This piece closes a robot's chassis box, 360 by 509.5 mm outside, and carries its electronics. Coordinates are from its middle, x across, y to the rear.

- Side plates below: M4 threads at x ±176, y ±60 and ±225.
- Four posts above, M6 from below, at (±145, ±95), 100 N each with shocks.
- M4: computer (±104, ±45) on 10 mm mounts; drivers, centres (±95, -168), holes ±58, ±22; router (100, 175), ±54, ±26; inertial unit (0, -98), ±24, ±10; relay (-146, 0), ±14, ±58; dock bracket (±24, -238).
- M3: power board, centre (-62, 176), holes at x -80, 0, 80, y ±50.

Leads up to 7 mm thick rise from below, in front of the computer and behind it. A fan below must cool the computer. A battery strap lies 10 mm beneath. 200 a year, indoors.

Most units screw down from above and little room is left beneath, so I want threads in the plate itself and no nuts. That suits flat 6061, laser-cut, then drilled and tapped in a jig. At 4.76 mm thick, an M4 thread has nearly seven turns.

The plate is 364 × 509.5 mm, 2 mm past each side plate. A post stands 31 mm inside the screw line: 100 N × 31 mm = 3.1 N m. Over a 60 mm strip, less a lead's 26 mm hole, 128 mm³ remain, so that is 24 MPa. The posts and side plates get clearance holes, 6.6 and 4.5 mm.

Seven slots, 14 × 110 mm at 26 pitch, lie under the computer. Air rises through them and spreads in the 10 mm gap that its mounts leave. Four 26 mm holes, two in front of it and two behind, take rubber grommets, so the leads don't rub on cut edges.

CAD program (CadQuery, mm):

```python
"""Tray."""

import cadquery as cq

PLATE = 4.76
SIDE_T = 7.94
CLEAR = {3: 3.4, 4: 4.5, 5: 5.5, 6: 6.6, 8: 9}
CHASSIS_X = 180
CHASSIS_Y = 250
SEAM_SCREW_X = CHASSIS_X - SIDE_T / 2
TRAY_SCREW_Y = (-225, -60, 60, 225)
POST_X = 145
POST_Y = 95
COMPUTER_AT = (0, 0)
COMPUTER_HOLES = (104, 45)
DRIVER_AT = [(95, -168), (-95, -168)]
DRIVER_HOLES = (58, 22)
ROUTER_AT = (100, 175)
ROUTER_HOLES = (54, 26)
IMU_AT = (0, -98)
IMU_HOLES = (24, 10)
RELAY_AT = (-146, 0)
RELAY_HOLES = (58, 14)
POWER_AT = (-62, 176)
POWER_HOLES = (80, 50)
DOCK_SCREWS = [(-24, -238), (24, -238)]
GROMMETS_AT, GROMMET_HOLE = [(-95, -98), (95, -98), (-76, 106), (40, 100)], 26


def corners(x, y, middle=(0, 0)):
    return [(middle[0] + i * x, middle[1] + j * y) for i in (1, -1) for j in (1, -1)]


POSTS = corners(POST_X, POST_Y)
TRAY_SCREWS = [(k * SEAM_SCREW_X, y) for k in (1, -1) for y in TRAY_SCREW_Y]
UNIT_SCREWS = [p for at in DRIVER_AT for p in corners(*DRIVER_HOLES, at)] + corners(*ROUTER_HOLES, ROUTER_AT) + corners(*IMU_HOLES, IMU_AT)
UNIT_SCREWS += corners(*RELAY_HOLES[::-1], RELAY_AT)
POWER_SCREWS = corners(*POWER_HOLES, POWER_AT) + [(POWER_AT[0], POWER_AT[1] + k * POWER_HOLES[1]) for k in (1, -1)]

tray = (
    cq.Workplane("XY")
    .rect(2 * CHASSIS_X + 4, 2 * (CHASSIS_Y + PLATE))
    .extrude(-PLATE)
    .edges("|Z")
    .fillet(3)
    .faces(">Z")
    .workplane(origin=(0, 0, 0))
    .center(*COMPUTER_AT)
    .rarray(26, 1, 7, 1)  # the fan's air rises through these and round the computer
    .slot2D(110, 14, 90)
    .cutBlind(-PLATE)
)

for places, d in ((GROMMETS_AT, GROMMET_HOLE), (TRAY_SCREWS, CLEAR[4]), (POSTS, CLEAR[6]), (POWER_SCREWS, 3),
                  (UNIT_SCREWS + DOCK_SCREWS + corners(*COMPUTER_HOLES, COMPUTER_AT), 4)):
    tray = tray.faces(">Z").workplane(origin=(0, 0, 0)).pushPoints(places).hole(d)

result = tray
```
